Design the foot of a robot arm, one per arm, 1,500 a year. It carries the first joint and brings the supply lead in.

Datum: centre of the mounting face, z up, lead entering from the +x side.
- Below: four M8 × 25 bolts on Ø170 at 45°, 135° and so on, driven from above past a Ø150 joint, with 12 mm of thread in the deck. Two 8 mm pins on Ø170 at 90° and 270° stand 7 mm proud.
- Above, at z = 92.7: the joint's flange has a spigot of Ø87.96, 2.5 mm long, and two 5 mm dowels on Ø100 along x, 4.5 mm proud. A split clamp ring grips from outside with 15° flanks. Its bore is Ø119, its groove Ø126, and it reaches 5.5 mm below the joint face. A cover ring fills the 6 mm below the face, out to Ø150.
- Lead: Ø11, along the table, then up through an M20 gland on the axis. Two M4 earth screws sit beside the gland.

Peak load is 330 N·m of tilt or turning from the drives, and up to 645 N·m when the brakes stop the arm, in a dusty welding shop.

A tilt of 645 N·m pulls the worst bolt with 645 / (2 × 0.085) = 3.8 kN, which is little for an M8. The joint at the top is what matters: a thin tapered lip, Ø125 and 2.4 mm thick at its edge, that must be sound and true. I turn the foot from 6061-T6 billet, which has no casting pores, and mill the rest.

The rim is Ø190 and narrows in a cone to Ø150. Each bolt seats 13 mm above the mounting face, in a pocket open to the outside, so a key reaches it past the joint. One pin hole is round and the other is a slot, so the pins' spacing can't bind.

The inside is hollow, 138 mm wide and 70 mm high, to give the lead room to turn upward. Scallops between the bolt bosses widen it further and leave 7 mm at the rim. An 8 mm floor carries the gland and the earth threads, and a 13 mm notch lets the lead in.

The part in build123d (millimetres):

```python
"""Foot."""

import math
from functools import cache
from build123d import *

SHOULDER_HEIGHT = 180.7
SLIP = 0.02  # a side, on pilots
LEAD_IN = 0.5
THREAD_PITCH = {2: 0.4, 3: 0.5, 4: 0.7, 5: 0.8, 6: 1, 8: 1.25}
COUNTERBORE = {3: 6, 4: 7.5, 5: 9, 6: 11, 8: 14}
LIP_INSET, THROAT_INSET, LIP_TIP, LIP_FLANK = 12.5, 16, 2.4, 15
CLAMP_WIDTH = 11
SPIGOT = 2.5
DOWEL = 5
BEARING_WIDTH, SEAL_WIDTH, PRELOAD_GAP, STEADY_WIDTH, TUBE_HUB = 7, 4, 1.5, 4, 3
RETAINER_ROOM = 2
GEAR_PILOT = 4
OUTER_SCREWS = 12
INNER_SCREWS = 16
CORD = 1.5
CORD_GROOVE = 2
STAR_HIGH = 5.2
STAR_THICK = 2
SHIM = 1
DISC_CONE = 0.25
SOLENOID_SPAN = 21
BOARD_POST = 18
PLATE_POST = 8
BOARD_THICK = 1.6
POLE, TRACK_GAP, READER, READ_GAP = 1.28, 3.6, 0.9, 0.4  # the iC-MU's pole width, and the distance of its two rows of sensors
CODE_RING = 4
CODE_CAP = 1.5
EARTH_INSET = 7.5


def tan(degrees):
    return math.tan(math.radians(degrees))


def polar(r, degrees, z=0):
    return (r * math.cos(math.radians(degrees)), r * math.sin(math.radians(degrees)), z)


class Size:
    """One size of joint module. Its axis is z, with the lid above and the output below; the neck points to +x at z = 0.
    plugs: x, y and turn of the board's sockets for power (shaft side, neck side), bus (the same), motor and brake.
    discs: outside and inside diameter, thickness, newtons and number of the brake's nested disc springs.
    earth_arms: the wire plate's arms that carry the earth screws of the shaft's and the neck's side.
    pole_pairs: of the master tracks of the motor's and the output's encoder ring."""

    def __init__(self, **sizes):
        vars(self).update(sizes)
        self.clamped = self.band > CLAMP_WIDTH
        self.face = self.mouth - self.band / 2
        self.nose = self.face - SPIGOT if self.clamped else self.mouth - self.band + 0.5
        self.gear_face = self.mouth + self.disc
        self.spline_top = self.gear_face + self.spline_width
        self.brim_top = self.ledge - self.plate
        self.cord_r = (self.plate_cord + CORD) / 2
        self.brim_r = self.cord_r - CORD_GROOVE
        self.race_top = self.brim_top - self.brim
        self.race_low = self.race_top - self.race_width
        self.stack_low = self.ledge + 1.5 + self.coil
        self.stack_top = self.stack_low + self.stack
        self.lead_height = self.stack_top + 2
        self.front_bearing = self.gear_face + GEAR_PILOT - BEARING_WIDTH
        self.front_seal = self.front_bearing - PRELOAD_GAP - SEAL_WIDTH
        self.hub = self.nose - TUBE_HUB
        self.rear_seal = self.ledge + 2.5
        self.cam_low = self.gear_face + GEAR_PILOT + 1
        self.cam_top = self.spline_top + 3
        self.seat_r, self.collar_r = self.shaft_r + 1.5, self.shaft_r + 2.5
        self.cam_seat = self.cam_low + 1.2
        self.cam_key = (self.cam_seat + self.cam_top) / 2
        self.ceiling = self.deck - BEARING_WIDTH
        self.roof = self.ceiling + self.wall
        self.rear_bearing = self.ceiling + RETAINER_ROOM
        self.spacer = self.rear_bearing + BEARING_WIDTH
        self.star = self.deck + STAR_HIGH
        self.top_plate = self.star + STAR_THICK
        across, _, thick, _, count = self.discs
        self.shim_r = math.ceil(across + 0.5) / 2
        self.disc_heights = [self.top_plate + SHIM + k * thick for k in range(count)]
        self.clip_seat = self.disc_heights[-1] + thick + DISC_CONE
        self.board = self.deck + BOARD_POST
        tracks = [pairs * POLE / math.pi for pairs in self.pole_pairs]
        motor_reader, output_reader = (round(4 * (track - TRACK_GAP / 2)) / 4 for track in tracks)
        self.readers = ((0, motor_reader), (-output_reader, 0))
        self.code_r = [math.ceil(track + TRACK_GAP / 2) for track in tracks]
        self.cap = CODE_CAP * (tracks[0] - 1.5 * TRACK_GAP < self.shaft_r)  # the inner track then lies over the shaft's end
        self.motor_ring = self.board - READER - READ_GAP - CODE_RING - self.cap
        self.shaft_top = self.motor_ring + CODE_RING - 0.5
        self.steady = self.shaft_top - STEADY_WIDTH
        self.output_ring = self.board + BOARD_THICK + READER + READ_GAP
        self.wire_plate = self.board + BOARD_THICK + PLATE_POST
        self.board_r = self.post_r + 3.8
        self.way_x = self.brake_r - 2  # the board is cut away beyond this for the wires
        self.post_spots = [polar(self.post_r, a) for a in self.posts]
        # A lug's wire leaves along x: toward the shaft, or across its arm toward the neck
        self.earths = [Rot(0, 0, arm) * Pos(self.post_r - EARTH_INSET, 0) * Rot(0, 0, turn) for arm, turn in zip(self.earth_arms, (180, -90))]
        self.outer_angles = [self.posts[0] + k * 360 / OUTER_SCREWS for k in range(OUTER_SCREWS)]
        self.outer_spots = [polar(self.outer_r, a) for a in self.outer_angles]
        steps = INNER_SCREWS + 2 * self.clamped  # two places are left for the dowels
        angles = [(k + (not self.clamped) / 2) * 360 / steps for k in range(steps)]
        self.inner_spots = [polar(self.inner_r, a) for a in angles if a % 180]
        self.dowel_spots = [(self.inner_r, 0, 0), (-self.inner_r, 0, 0)]
        self.brake = Rot(0, 0, self.brake_angle) * Pos(self.brake_r, 0, self.deck)
        self.solenoid_posts = [self.brake * Pos(0, side * SOLENOID_SPAN / 2) for side in (1, -1)]


LARGE = Size(
    name="Large", r=75, mouth=-82, neck=82, band=12, rim=60, slant=16, rim_shift=0, top=90, lean=5, crown=11,
    post_r=66, posts=(30, 90, 150, 210, 270, 330), lid_posts=(25, 20, 15, 15, 20, 25),
    wall=4, pilot=44, disc=7, ledge=-26, deck=31, brake_r=61, brake_angle=120, star_hub=22.5,
    pitch_r=40, spline_r=56, spline_width=20, gear_r=71, race_width=19, brim=3, plate=5,
    screw=5, screw_length=35, inner_r=50, inner_seat=-82.5, outer_r=65.5, plate_cord=120, discs=(46, 35.5, 0.7, 350, 3),
    stator_r=52, gap_r=31, stack=34, coil=6, shaft_r=17.5, bearing_r=23.5, clip=1.5, groove=1,
    track_r=16, front_seal_r=21, rear_seal_r=23.5, steady_r=13.5, tube_r=10, waist_r=10.3, bore_r=8.5, pole_pairs=(64, 64), bundle=4.2, grommet=14, arch=33,
    plugs=((-35, -6, 90), (42, 0, 90), (-35, 7, 90), (46, 13, 90), (12, -38, -70), (-22, 38, 30)), earth_arms=(150, 30))
FOOT_R, FOOT_RIM, FOOT_CONE = 95, 17, 77
FOOT_TOP = SHOULDER_HEIGHT + LARGE.face
FOOT_BOLT_R, FOOT_BOLT_HOLE, FOOT_SEAT, FOOT_PIN = 85, 8.5, 13, 8
POCKET_FLOOR, POCKET_R, POCKET_OPEN = 21, 8.5, 48
HOLLOW_R, HOLLOW_HIGH, GLAND_WALL = 69, 70, 8
SCALLOP_REACH, SCALLOP_LEAN = 88, 16
SCALLOPS = ((0, 58), (180, 58), (67.5, 23), (112.5, 23), (247.5, 23), (292.5, 23))  # direction, radius
NOTCH = 13
FOOT_BOLTS = [polar(FOOT_BOLT_R, 45 + 90 * k) for k in range(4)]
FOOT_PINS = [polar(FOOT_BOLT_R, a) for a in (90, 270)]
EARTH_SPOTS, EARTH_THREAD = [(-24, side * 24, HOLLOW_HIGH + GLAND_WALL) for side in (-1, 1)], 5  # for the lead's core and the arm's wire
BELOW = (Align.CENTER, Align.CENTER, Align.MAX)


def section(corners):
    """A section in the XZ plane. A corner is (r, z); a third number is its chamfer or, if negative, its radius."""
    with BuildSketch(Plane.XZ) as half:
        with BuildLine():
            Polyline(*[c[:2] for c in corners], close=True)
        make_face()
        for r, z, size in (c for c in corners if len(c) == 3):
            corner = half.vertices().sort_by_distance((r, z, 0))[0]
            chamfer(corner, size) if size > 0 else fillet(corner, -size)
    return half.sketch


def tap_drill_depth(d, depth):
    return depth + 2 * THREAD_PITCH[d]


@cache
def tapped(d, depth):
    """A blind tapped hole, from z = 0 downward."""
    with BuildPart() as hole:
        Cylinder(d / 2, depth, align=BELOW)
        Cylinder((d - THREAD_PITCH[d]) / 2, tap_drill_depth(d, depth), align=BELOW)
    return hole.part


def raised(spots, z):
    return [(x, y, z) for x, y, _ in spots]


def lip(s, z, way):
    """Corners of the tapered lip that a clamp grips, from its face at z out to the edge of the band."""
    root = LIP_TIP + (THROAT_INSET - LIP_INSET) * tan(LIP_FLANK)
    return [(s.r - LIP_INSET, z, 0.3), (s.r - LIP_INSET, z + way * LIP_TIP), (s.r - THROAT_INSET, z + way * root), (s.r - THROAT_INSET, z + way * s.band / 2)]


def foot_profile():
    s, floor = LARGE, HOLLOW_HIGH + GLAND_WALL
    return [(HOLLOW_R, 0), (FOOT_R, 0, LEAD_IN), (FOOT_R, FOOT_RIM, -10), (s.r, FOOT_CONE, -20), (s.r, FOOT_TOP - s.band / 2, 0.3), *lip(s, FOOT_TOP, -1)[::-1],
            (s.pilot + SLIP, FOOT_TOP, LEAD_IN), (s.pilot + SLIP, floor, -1), (10, floor), (10, HOLLOW_HIGH), (HOLLOW_R, HOLLOW_HIGH, -2)]


def bolt_pocket():
    """The open vee round a foot bolt, about the bolt's axis."""
    apex = -POCKET_R / math.sin(math.radians(POCKET_OPEN))
    with BuildSketch() as vee:
        Polygon((apex, 0), (apex + 32, -32 * tan(POCKET_OPEN)), (apex + 32, 32 * tan(POCKET_OPEN)), align=None)
        fillet(vee.vertices(), POCKET_R)
    return vee.sketch


def locating_slot():
    with BuildSketch() as slot:
        with Locations(FOOT_PINS[1]):
            SlotCenterToCenter(2, FOOT_PIN + 2 * SLIP, rotation=90)
    return slot.sketch


def cable_notch():
    with BuildSketch(Plane.YZ.offset(HOLLOW_R)) as notch:
        SlotCenterToCenter(NOTCH, NOTCH, rotation=90)
    return notch.sketch


@cache
def make_foot():
    with BuildPart() as foot:
        revolve(section(foot_profile()), Axis.Z)
        # Scallops between the bolt and pin bosses follow the cone
        for angle, r in SCALLOPS:
            with BuildSketch():
                with Locations(polar(SCALLOP_REACH - r, angle)):
                    Circle(r)
            way = Vector(polar(-tan(SCALLOP_LEAN), angle, 1))
            extrude(amount=(HOLLOW_HIGH - 3) * way.length, dir=way.normalized(), mode=Mode.SUBTRACT)
        for k, spot in enumerate(FOOT_BOLTS):
            extrude(Pos(0, 0, POCKET_FLOOR) * Pos(spot) * Rot(0, 0, 45 + 90 * k) * bolt_pocket(), FOOT_TOP, mode=Mode.SUBTRACT)
        with Locations(*raised(FOOT_BOLTS, POCKET_FLOOR)):
            CounterBoreHole(FOOT_BOLT_HOLE / 2, COUNTERBORE[8] / 2, POCKET_FLOOR - FOOT_SEAT, POCKET_FLOOR)
        with Locations(*raised(LARGE.dowel_spots, FOOT_TOP)):
            Hole(DOWEL / 2 + SLIP, 7)
        # One round and one long locating hole
        with BuildSketch():
            with Locations(FOOT_PINS[0]):
                Circle(FOOT_PIN / 2 + SLIP)
            add(locating_slot())
        extrude(amount=9, mode=Mode.SUBTRACT)
        extrude(cable_notch(), FOOT_R, mode=Mode.SUBTRACT)
        with Locations(*EARTH_SPOTS):
            add(tapped(4, EARTH_THREAD), mode=Mode.SUBTRACT)
    return foot.part


result = make_foot()
```
